- Fixed to the inside of a sheet-steel cabinet door, near its hinge, this part holds one end of the stay that stops the door at 110°. Each cabinet has two doors, with one stay each.
- The stay turns on a shoulder screw: shoulder 8 x 6, thread M6 and 9.5 long. Its axis is upright, 32 behind the door's inner face and, along the door, 70 from the hinge axis.
- The stay's underside rests on this part, 16 above a fixed sheet of the frame. The part must pass over that sheet as the door swings.
- The door is 2 mm sheet.
- Load: a hand pushing the open door's edge with 30 N, 762 from the hinge, puts 0.4 kN into the stay, which acts 58 from the hinge.
- Used indoors in damp air, up to 40 °C.
- 1,200 a year.

The screw's axis stands 32 off the door and runs parallel to its sheet, which cannot hold the thread. So the lug is a solid tongue of S235 steel, welded by its square end to a foot of the same steel, which is welded to the door's sheet.

The tongue is 8 thick. That gives the screw eight turns of thread, and leaves 8 of the 16 mm below the stay. The screw's tip takes 1.5 of them, so 6.5 stay clear over the frame's sheet. The width is 24, with a round end about the screw.

At its weld to the foot the stay bends it with at most 394 N x 27 mm = 10.6 N·m. The section there, 8 x 24²/6 = 768 mm³, sees 14 MPa from this, so the tongue itself has room for a harder push.

The door's sheet is weaker, and takes 394 N x 32 mm = 12.6 N·m. With the tongue welded straight to it, even if the 24 wide end is taken as a stiff disc of that diameter, the 2 mm sheet round it would see about 0.95 x 12,600 / (12 x 2²) = 250 MPa, and DC01 may yield from 140 MPa. A push of 30 N could then bend the door at the weld. So the foot is a plate 80 wide, 45 high and 5 thick, welded to the sheet all round. Taken as a stiff disc of only its height, it leaves the sheet about 0.95 x 12,600 / (22.5 x 2²) = 133 MPa, and its greater width, which lies along the bending, lowers this further. The disc alone shows hardly any room for a harder push, only up to 30 N x 140 / 133 = 31.6 N, and what the width adds isn't worked out. The foot sees about 0.95 x 10,600 / (12 x 5²) = 34 MPa round the tongue.

The foot reaches 10 below the tongue. There it stays 15 in front of the frame, and the door's swing only takes it further away. The door's gasket begins as little as 2.5 below the foot, so the weld there has a leg of at most 2. On the upper door an earthing lead crosses 5.5 above the foot, which is why the foot is wide rather than high.

Both outlines are laser cut, the tongue's hole is drilled and tapped, and tumbling takes off the sharp edges. Then the tongue is welded to the foot, and the foot to the door. The lug is powder coated together with the door, with its thread masked.

CAD program (OpenSCAD, mm):

```openscad
// Stay lug. The origin is on the screw's axis, at the tongue's underside; the door's inner face is at y = -32.
// DOOR_Y and STAY_LUG are places in the cabinet, whose frame begins at y = 0.

$fn = 96;

STEEL = 2;
DOOR_Y = -22;
DOOR_IN = DOOR_Y + STEEL;
STAY_LUG = [307, 12];
LUG_T = 8;
FOOT_W = 80;
FOOT_H = 45;
FOOT_T = 5;
FOOT_DROP = 10;  // from the tongue's underside to the foot's lower edge

module field(x0, x1, y0, y1) {
    translate([min(x0, x1), min(y0, y1)])
        square([abs(x1 - x0), abs(y1 - y0)]);
}

union() {
    // The foot spreads the stay's load over the door's thin sheet.
    translate([-FOOT_W / 2, DOOR_IN - STAY_LUG.y, -FOOT_DROP])
        cube([FOOT_W, FOOT_T, FOOT_H]);

    linear_extrude(LUG_T)
        difference() {
            union() {
                field(-12, 12, DOOR_IN + FOOT_T - STAY_LUG.y, 0);
                circle(d = 24);
            }
            circle(d = 6);
        }
}
```
